A combat robot's wheels run behind a metal skirt plate on each side. This is the sacrificial outer layer on that plate, the first thing an opponent's weapon touches.

In mm, y runs toward the tail and z up from the ground.
- Cover the plate to its edge: front edge at y = -138 from z = 5.5 to 64; tail rounded with radius 31 about (136.4, 36.5); peak rounded with radius 12 about (-20, 78); inner corner of radius 12 about (-46, 76); front corners of radius 3.
- Four M6 screws pass at (-88.4, 36.5), (-18, 77), (87.5, 36.5) and (136.4, 36.5). Each clamps through a metal sleeve of 9.5 outside diameter, as long as this layer is thick, with a washer of 12 outside diameter under its head.
- It must not crack when cut or struck, and should weigh under 100 g.
- The same part should fit both sides; two are needed a year.

A layer that will be gouged should be tough, light and cheap to replace. HDPE tears locally and does not shatter. At 3.2 mm thick the piece weighs about 60 g; the same sheet in aluminium would weigh almost three times as much.

The outline follows the metal plate exactly, so no lip stands out for a weapon to catch. The holes are 9.6 mm, to pass the 9.5 mm sleeves. The screws then clamp metal on metal, and the plastic, which would creep under a screw head, is only held in place by the washers, which reach 1.2 mm past the edges of the holes.

It is routed from flat sheet, holes and outline in one clamping. It has no countersinks and no front or back, so one program makes both sides.

The model, in build123d:

```python
"""Skirt armour, drawn flat: x here is the brief's y, y is the brief's z, and the thickness runs along z from 0."""

import math
from build123d import *

ARMOUR_T = 3.2
WHEEL_D = 73
FRONT_AXLE, REAR_AXLE = (-88.4, WHEEL_D / 2), (136.4, WHEEL_D / 2)
MID_POST = (-18, 77)
REAR_POST = (87.5, WHEEL_D / 2)
SKIRT_TIP, SKIRT_BOTTOM, SKIRT_STEP = -138, 5.5, 64
SKIRT_OUTLINE = [(SKIRT_TIP + 3, SKIRT_BOTTOM + 3, 3), (*REAR_AXLE, REAR_AXLE[1] - SKIRT_BOTTOM), (-20, 78, 12), (-46, SKIRT_STEP + 12, -12), (SKIRT_TIP + 3, SKIRT_STEP - 3, 3)]
SKIRT_HOLES = [FRONT_AXLE, MID_POST, REAR_POST, REAR_AXLE]
ARMOUR_HOLE = 9.6


def polar(radius, degrees):
    return Vector(radius, 0).rotate(Axis.Z, degrees)


def tangent(a, b):
    """Where an outline leaves circle a and where it meets circle b."""
    step = Vector(b[:2]) - Vector(a[:2])
    normal = math.degrees(math.atan2(step.Y, step.X) - math.acos((a[2] - b[2]) / step.length))
    return Vector(a[:2]) + polar(a[2], normal), Vector(b[:2]) + polar(b[2], normal), normal


def outline(circles):
    """A face bounded by arcs of the circles and the tangents between them."""
    runs = [tangent(a, b) for a, b in zip(circles, circles[1:] + circles[:1])]
    with BuildSketch() as sketch:
        with BuildLine():
            for (x, y, r), (_, met, arriving), (left, ahead, leaving) in zip(circles, runs[-1:] + runs, runs):
                turn = (leaving - arriving) % 360 - (360 if r < 0 else 0)
                if r:
                    ThreePointArc(met, Vector(x, y) + polar(r, arriving + turn / 2), left)
                Line(left, ahead)
        make_face()
    return sketch.sketch


def skirt_blank(hole):
    with BuildSketch() as sketch:
        add(outline(SKIRT_OUTLINE))
        with Locations(SKIRT_HOLES):
            Circle(hole / 2, mode=Mode.SUBTRACT)
    return sketch.sketch


with BuildPart() as part:
    extrude(skirt_blank(ARMOUR_HOLE), ARMOUR_T)

result = part.part
```
